The outer half of a toy robot's left forearm turns at the elbow and carries a claw and a free wheel. From the elbow axis and the forearm's seam plane, as (forward, up), the upper arm's ring lies inboard, 10 mm wide with a bore that widens from 12.5 mm at its inboard end to 12.7 mm at the seam, and a 5 mm deep, 112° stop notch that faces forward midway through 90° of travel; a 10 x 1.5 mm O-ring in the bore, with room from 7.2 to 9.3 mm inboard, brakes the elbow; the inner cover meets the seam with a 9 mm stud on the elbow axis, thickened to 10 mm under the O-ring, 2.6 x 8 mm screws there and at (29, -6), heads seated 1.7 mm inboard, and a 2.85 mm pin, 5 mm long, at (39.5, -6). The claw's 10 by 3.6 mm stem leaves at (47, -6.5) with a flange behind the wall, the wheel's 6.3 mm bore runs from 7.1 to 15.6 mm outboard at (32.2, -28.4) with a 9.6 mm stub round its first 3.5 mm, and the claw tip, 68 mm out, may take 15 N; yearly need 100,000.

Everything here faces either the seam or straight outboard, so I mould it in ABS with the parting at the seam.

A hollow spigot, 12.5 mm across and 7.2 mm long, turns in the ring and takes the cover's stud inside it. A lug beside the spigot runs in the notch. The claw load puts 15 × 68 / 7.1 = 144 N on it, and its 2.4 by 4.85 mm root on the spigot shears at 12 MPa.

The wheel snaps onto a split 6 mm peg with two barbs. Each half is 1.9 mm thick and must bend 0.45 mm. Rooted at the strut's outer face, it would strain 5.6%, more than ABS springs back from. I sink the root 3.5 mm into a socket, which also receives the wheel's stub. The free length becomes 8.3 mm and the strain 1.5 × 1.9 × 0.45 / 8.3² = 1.9%, bearable for a single snap.

Bosses for the second screw and the pin stand behind the outer wall, and a notch at the wrist holds half the claw's stem.

The part in build123d (millimetres):

```python
"""Left forearm shell."""

import functools
import math
from build123d import *

CUT, CLIP = Mode.SUBTRACT, Mode.INTERSECT
WALL = 1.5
DRAFT = 1.0
LEAST_DRAFT = 0.6
SHUT_OFF = 3
PLAY, RUNNING, BARB = 0.15, 0.3, 0.45
ARM_RING_D = 10
ELBOW_GLAND = 1.25
PILOT_D = 2.1
BOSS_D = 5.2
PIN_FIT_D = 3
ELBOW_R = 8
KNUCKLE_H = 10.2
ELBOW_D, SPIGOT_L, STUD_D, LUG_H, LUG_ARC = ARM_RING_D + 2 * ELBOW_GLAND, 7.2, 9.2, 5, 11
FOREARM = [(9, -11, 6, 8), (20, -17, 9.3, 11.5), (35, -22.5, 9.3, 13), (47, -21.5, 6.5, 12)]  # forward, bottom, top, half width
WRIST_AT, SMALL_AXLE = (47, -6.5), (32.2, -28.4)
FOREARM_SCREW, FOREARM_PIN = (29, -6), (39.5, -6)
STRUT = [(17.5, -10, 3), (20, -26, 6), (*SMALL_AXLE, 8.6), (38, -14, 3)]  # circles
STRUT_H = 6
SMALL_PEG_D = 6
SMALL_WHEEL_Z = 10.6
SMALL_HUB_W = 5
SMALL_STUB_D, SMALL_STUB_L = 9.6, 3.5
CLAW_STEM = (10, 3.6)


def polar(r, angle, centre=(0, 0)):
    return centre[0] + r * math.cos(math.radians(angle)), centre[1] + r * math.sin(math.radians(angle))


def rect(x0, x1, y0, y1, r=0):
    return [(x0, y0, r), (x1, y0, r), (x1, y1, r), (x0, y1, r)]


def centred(w, h, r=0, at=(0, 0)):
    return rect(at[0] - w / 2, at[0] + w / 2, at[1] - h / 2, at[1] + h / 2, r)


def sector(inner, outer, angle, arc):
    """A lug whose two faces are radial, arc degrees to each side of angle."""
    return [polar(r, angle + side * arc) for r, side in ((inner, -1), (outer, -1), (outer, 1), (inner, 1))]


def belt(circles):
    """The rounded corners of a band drawn tight round circles (x, y, radius) that run anticlockwise."""
    normals = []
    for (x0, y0, r0), (x1, y1, r1) in zip(circles, circles[1:] + circles[:1]):
        normals.append(math.atan2(y1 - y0, x1 - x0) - math.acos((r0 - r1) / math.hypot(x1 - x0, y1 - y0)))
    corners = []
    for (x, y, r), a, b in zip(circles, normals[-1:] + normals, normals):
        turn = (b - a) % math.tau
        count = 1 + (turn > 2.4)
        for k in range(count):
            corners.append((*polar(r / math.cos(turn / count / 2), math.degrees(a + turn * (k + 0.5) / count), (x, y)), r * (1 if count == 1 else 0.95)))
    return corners


def outline(corners, grow=0):
    """The face within corners (x, y) or (x, y, radius), grown all round."""
    points = [Vector(c[:2]) for c in corners]
    if sum(a.cross(b).Z for a, b in zip(points, points[1:] + points[:1])) < 0:
        return outline(corners[::-1], grow)
    moved = []
    for before, here, after, corner in zip(points[-1:] + points, points, points[1:] + points[:1], corners):
        a, b = (here - before).normalized(), (after - here).normalized()
        radius = corner[2] if len(corner) > 2 else 0
        moved.append((here + Vector(a.Y + b.Y, -a.X - b.X) * (grow / (1 + a.dot(b))), radius and max(radius + grow * math.copysign(1, a.cross(b).Z), 0.4)))
    with BuildSketch() as sketch:
        Polygon(*[point for point, _ in moved], align=None)
        for point, radius in moved:
            if radius:
                fillet(sketch.vertices().sort_by_distance(point)[0], radius)
    return sketch.face()


def drafted(corners, a, b, draft=DRAFT, grow=0, edge=0):
    """An outline at height a, extruded to b and narrowing on the way; the far edge may be rounded."""
    solid = Solid.extrude(outline(corners, grow), (0, 0, b - a))
    if draft:
        solid = solid.draft([f for f in solid.faces() if abs(f.normal_at().Z) < 0.5], Plane.XY, math.copysign(1, b - a) * draft)
    if edge:
        solid = solid.fillet(edge, solid.faces().sort_by(Axis.Z)[-1 if b > a else 0].edges())
    return Pos(0, 0, a) * solid


def prism(corners, a, b, plane=Plane.XY, mode=Mode.ADD, **how):
    add(plane.location * drafted(corners, a, b, **how), mode=mode)


def revolved(corners, arc=(0, 360), grow=0):
    """A section (radius, height) turned about z."""
    return Rot(0, 0, arc[0]) * Solid.revolve(Plane.XZ.location * outline(corners, grow), arc[1] - arc[0], Axis.Z)


def turned(corners, plane=Plane.XY, mode=Mode.ADD, **how):
    add(plane.location * revolved(corners, **how), mode=mode)


def peg(d, a, b, at=(0, 0), plane=Plane.XY, mode=Mode.ADD, draft=DRAFT, lead=0):
    """A round boss or hole, d across at height a and narrowing toward b, where it may have a lead-in."""
    tip, back = d / 2 - abs(b - a) * math.tan(math.radians(draft)), math.copysign(lead, b - a)
    end = [(tip, b - back), (tip - lead, b)] if lead else [(tip, b)]
    add(plane.location * Pos(*at) * revolved([(0, a), (d / 2, a), *end, (0, b)]), mode=mode)


def socket_hole(d, a, b, at=(0, 0), plane=Plane.XY, lead=0.3, draft=0):
    """A hole from height a to b, where it is d across, with a lead-in at its mouth."""
    back, mouth = math.copysign(lead, b - a), d / 2 + abs(b - a) * math.tan(math.radians(draft))
    add(plane.location * Pos(*at) * revolved([(0, a - back), (mouth + 2 * lead, a - back), (mouth, a + back), (d / 2, b), (0, b)]), mode=CUT)


def pilot_hole(a, b, at=(0, 0), plane=Plane.XY):
    """For a thread-forming screw: PILOT_D across half way down."""
    socket_hole(PILOT_D - abs(b - a) * math.tan(math.radians(LEAST_DRAFT)), a, b, at, plane, draft=LEAST_DRAFT)


def pin_socket(depth, at):
    peg(PIN_FIT_D, 0, depth, at, mode=CUT, draft=LEAST_DRAFT)
    peg(PIN_FIT_D + 0.6, 0, math.copysign(0.6, depth), at, mode=CUT, draft=45)


def barb_strip(d, seat, a, b, mode):
    """The width of a split peg's barbs, which grows toward its root where the mould's halves shut on each other."""
    prism(centred(d + 1.6, d * 0.55), a, b, mode=mode, draft=SHUT_OFF, grow=(seat - a) * math.tan(math.radians(SHUT_OFF)))


def barb_windows(d, seat, a, b, plane, mode, relief=0.3):
    """The two openings under a split peg's barbs, through which the mould forms them."""
    with BuildPart() as windows:
        barb_strip(d, seat, a, b, Mode.ADD)
        peg(d - 2 * relief, a, b, mode=CUT, draft=0)
    add(plane.location * windows.part, mode=mode)


def split_peg(d, root, seat, plane):
    """A slotted peg on a wall's face at height root, with two barbs at height seat. It is drafted toward the root under the barbs, and toward the tip beside them."""
    r, barb, relief = d / 2, BARB + RUNNING / 2, (seat - root + 1) * math.tan(math.radians(LEAST_DRAFT))
    with BuildPart() as part:
        turned([(0, root - 0.5), (r - relief, root - 0.5), (r - relief, root + 0.3), (r, seat), (r + barb, seat), (r + barb, seat + 0.5), (r - 0.7, seat + 2.8, 1), (0, seat + 3)])
        barb_strip(d, seat, root - 1, seat + 4, CLIP)
        turned([(0, root - 0.5), (r - relief, root - 0.5), (r - relief, root + 0.3), (r - 2 * relief, seat + 0.6), (r - 1.2, seat + 2.2), (0, seat + 2.2)])
        prism(centred(2.2, 2 * d), seat + 4, root + 0.5, mode=CUT, draft=LEAST_DRAFT)
    add(plane.location * part.part)
    barb_windows(d, seat, root - WALL - 1, root + 0.3, plane, CUT, relief)


def sculpted(net, wall=0, ends=(1, 1), ring=False):
    """A smooth solid lofted through rows of control points that run anticlockwise; with wall, the room in it.
    ends: by how many walls the first and the last row move in. A row that is no ring is closed by a line."""
    net = [[Vector(p) for p in row] for row in net]
    rows, count = len(net), len(net[0])

    def way(points, k, wraps=False):
        steps = [points[(i + 1) % len(points)] - points[i] for i in (k - 1, k) if wraps or 0 <= i < len(points) - 1]
        return sum((s.normalized() for s in steps), Vector())

    def inward(i, j):
        if 0 < i < rows - 1:
            return way([row[j] for row in net], i).cross(way(net[i], j, ring)).normalized()
        up = (net[i][count // 3] - net[i][0]).cross(net[i][2 * count // 3] - net[i][0]).normalized()
        return up.cross(way(net[i], j, ring)).normalized() + up * (-ends[1] if i else ends[0])

    net = [[p + inward(i, j) * wall for j, p in enumerate(row)] for i, row in enumerate(net)]
    sections = [net[0]]
    for i in range(1, rows - 1):
        first, last = 1 if i == 1 else 0.5, 1 if i == rows - 2 else 0.5
        for t in (0.25, 0.5, 0.75, 1):
            sections.append([b + (a - b) * (first * (1 - t) ** 2) + (c - b) * (last * t * t) for a, b, c in zip(*net[i - 1:i + 2])])
    if ring:
        return Solid.make_loft([Wire(Edge.make_bspline(s, range(count + 1), 2, periodic=True)) for s in sections])
    knots = [0, 0, *range(count - 1), count - 2, count - 2]
    return Solid.make_loft([Wire([Edge.make_bspline(s, knots, 2), Edge.make_line(s[-1], s[0])]) for s in sections])


@functools.cache
def forearm_form(wall=0):
    """One half of the forearm as a solid, from the seam outward; with wall, the room in it."""
    lean = math.tan(math.radians(1.5))
    net = []
    for k, (u, low, high, half) in enumerate(FOREARM):
        mid, tall = (low + high) / 2, (high - low) / 2
        shape = [(1, -0.2), (0.98, 0.45), (0.5, 1), (-0.5, 1), (-0.98, 0.45), (-1, -0.2)]
        net.append([(u + lean * w * half * (-1 if k else 1), mid + v * tall, w * half) for v, w in shape])
    with BuildPart() as form:
        add(sculpted(net, wall))
        split(bisect_by=Plane.XY.offset(-wall / 4))
    return form.part


@functools.cache
def shell_form(wall=0):
    """The outer half with its wheel strut; with wall, the room in it."""
    past = -wall / 3
    with BuildPart() as form:
        add(forearm_form(wall))
        prism(belt(STRUT), past, STRUT_H - wall, grow=-wall, edge=2.5 - wall)
        peg(16 - 2 * wall, 1, SMALL_WHEEL_Z - PLAY - wall - SMALL_STUB_L * (wall > 0), SMALL_AXLE, lead=0.4)
    return form.part


def knuckle_pockets(mode):
    for angles in ((-62, -38, -15), (15, 38)):
        prism([(*polar(9.1, a), 0.8) for a in angles] + [(*polar(6.5, a), 0.8) for a in angles[::-1]], -0.1, 5, mode=mode, draft=2)


def wrist_notch(mode):
    prism(centred(8, CLAW_STEM[0] + 0.3, at=WRIST_AT), -1, CLAW_STEM[1] / 2 + 0.1, mode=mode)


@functools.cache
def make_right_forearm_shell():
    root, seat, cap = SMALL_WHEEL_Z - PLAY - SMALL_STUB_L, SMALL_WHEEL_Z + SMALL_HUB_W + PLAY, KNUCKLE_H - 0.9 - WALL
    with BuildPart() as bosses:  # with two ribs in front of the knuckle
        peg(BOSS_D, 0, 14, FOREARM_SCREW, draft=-DRAFT)
        pilot_hole(0, 15, FOREARM_SCREW)
        peg(PIN_FIT_D + 2.4, 0, 14, FOREARM_PIN, draft=-DRAFT)
        pin_socket(15, FOREARM_PIN)
        for v, end in ((-7, FOREARM_SCREW[0] - 1.8), (2.5, 22)):
            prism(rect(FOREARM[0][0], end, v - 0.6, v + 0.6), 0.3, 14, draft=-LEAST_DRAFT)
        add(forearm_form(WALL / 2), mode=CLIP)
    with BuildPart() as shell:
        add(shell_form())
        peg(2 * ELBOW_R + 4.4, 0, 6.5, (1.5, -1), draft=8, lead=0.5)
        prism(rect(-12, 3, -14, 12), -1, 8, mode=CUT, draft=-2)
        turned([(0, 0), (ELBOW_R, 0), (ELBOW_R - 0.2, KNUCKLE_H, 0.8), (5.3, KNUCKLE_H), (4.5, KNUCKLE_H - 0.9), (0, KNUCKLE_H - 0.9)])
        add(shell_form(WALL), mode=CUT)
        # Elbow spigot, stop lug and screw boss
        peg(ELBOW_D, 0, -SPIGOT_L, draft=LEAST_DRAFT, lead=0.3)
        prism(sector(5.5, ELBOW_R - 0.05, 0, LUG_ARC), 0, -LUG_H + PLAY, draft=LEAST_DRAFT)
        peg(STUD_D, -SPIGOT_L, cap, mode=CUT, draft=LEAST_DRAFT)
        peg(STUD_D + 0.6, -SPIGOT_L, 0.6 - SPIGOT_L, mode=CUT, draft=45)
        peg(BOSS_D, 0, cap + 0.2, draft=-LEAST_DRAFT)
        pilot_hole(0, cap)
        knuckle_pockets(CUT)
        add(bosses.part)
        wrist_notch(CUT)
        socket_hole(SMALL_STUB_D + RUNNING, SMALL_WHEEL_Z - PLAY, root, SMALL_AXLE, draft=DRAFT)
        split_peg(SMALL_PEG_D, root, seat, Plane(SMALL_AXLE))
    return shell.part


part = make_right_forearm_shell()
about = Plane.XY

with BuildPart() as other:
    add(part)
    mirror(about=about, mode=Mode.REPLACE)

result = other.part
```
